Live metal at the root of a seam welder's two arms, 5.9 V and 6.7 kA, must be kept off the cabinet's front wall while being bolted hard against it, in a shop full of zinc dust; 60 machines are built a year. In mm from the wall's left edge/above ground, the upper arm's backing bears at 2-62/1029-1095 and 140-235/1029-1095 under six M12 bolts at 26, 155 and 215, each at heights 1046 and 1078, and the lower copper block bears at 202-235/972-1022 under two M10 bolts at 222/983 and 222/1011, with a tongue that passes back through the wall at 140-202/972-1022. At 140-235 the upper arm's copper runs on up to 1142, with a tongue of its own back through the wall at 140-202/1102-1142. Insulating bushes in the wall's 16 mm holes keep all eight bolts off it. Water hoses enter the wall at 72/968 and 104/968, M6 threads are free at 134/853 and 266/853, and about 135 kg hang from the bolts.

One plate behind both arms replaces separate pads that could be forgotten or misplaced. It is G10, because glass laminate insulates and doesn't creep under bolts as a soft plastic would; the arms stay tight. At 60 a year it is cut from sheet on the router.

Against 5.9 V a thin sheet would do, but the arm's backing ends flush with the plate at the left, and at the top it ends flush or, from 140 to 235 mm, runs on above the plate before bare wall. Zinc dust need only bridge the plate's edge there, so I make it 8 mm thick.

The shape is an L. Its upper bar covers the arm's root from 2 to 278 mm, and its leg starts at 122 mm, which leaves the two hoses free. The leg runs down to 841 mm, where two M6 screws hold the plate while the arms are brought up. They sit more than 100 mm below the live copper.

The lower block's tongue passes through a window with 2 mm to spare at each side and 0.76 mm at the rounded corners. All eight bolts get 13.5 mm holes.

The part in CadQuery (millimetres):

```python
"""Root insulator. Zero lies on the wall's front face at its left edge, 1062 mm above ground; z points up, and the plate stands out toward -y."""

import cadquery as cq

SIDES = (-1, 1)
CLEARANCE = {3: 3.4, 4: 4.5, 5: 5.5, 6: 6.6, 8: 9, 10: 11, 12: 13.5}
CORE_AT = (192, 285, 770)
SECONDARY_THICK = 20
BAR_X = CORE_AT[0] + SECONDARY_THICK / 2
UPPER_Z = 1062
UPPER_FLAT = 33
UPPER_X = (-885, 235)
ARM_ROWS = (-16, 16)
ROOT_BOLTS = [(x, v) for x in (26, 155, 215) for v in ARM_ROWS]
ROOT_PLATE, ROOT_PLATE_X, ROOT_PLATE_Z = 8, (122, 278), 841
ROOT_PLATE_SCREWS = [(ROOT_PLATE_X[0] + 12, ROOT_PLATE_Z + 12), (ROOT_PLATE_X[1] - 12, ROOT_PLATE_Z + 12)]
BUS_X = (140, UPPER_X[1])
LOWER_BUS_Z = (972, 1022)
LOWER_BUS_BOLTS = [(222, sum(LOWER_BUS_Z) / 2 + v * 14) for v in SIDES]  # hold the lower arm's tail to the wall


left, right = ROOT_PLATE_X
bottom = ROOT_PLATE_Z - UPPER_Z

plate = (
    cq.Workplane("XZ")
    .polyline([(left, bottom), (right, bottom), (right, UPPER_FLAT), (2, UPPER_FLAT), (2, -UPPER_FLAT), (left, -UPPER_FLAT)])
    .close()
    .extrude(ROOT_PLATE)
    .edges("|Y and (<X or >X or <Z)")
    .fillet(2)
    .edges(cq.selectors.NearestToPointSelector((left, -ROOT_PLATE / 2, -UPPER_FLAT)))
    .fillet(5)
)

window_x = (BUS_X[0] - 2, BAR_X + 2)
window_z = (LOWER_BUS_Z[0] - 2 - UPPER_Z, LOWER_BUS_Z[1] + 2 - UPPER_Z)
window = (
    cq.Workplane("XZ")
    .center(sum(window_x) / 2, sum(window_z) / 2)
    .rect(window_x[1] - window_x[0], window_z[1] - window_z[0])
    .extrude(ROOT_PLATE)
    .edges("|Y")
    .fillet(5)
)

result = (
    plate.cut(window)
    .faces("<Y")
    .workplane(origin=(0, 0, 0))
    .pushPoints(ROOT_BOLTS + [(x, z - UPPER_Z) for x, z in LOWER_BUS_BOLTS])
    .hole(CLEARANCE[12])
    .pushPoints([(x, z - UPPER_Z) for x, z in ROOT_PLATE_SCREWS])
    .hole(CLEARANCE[6])
)
```
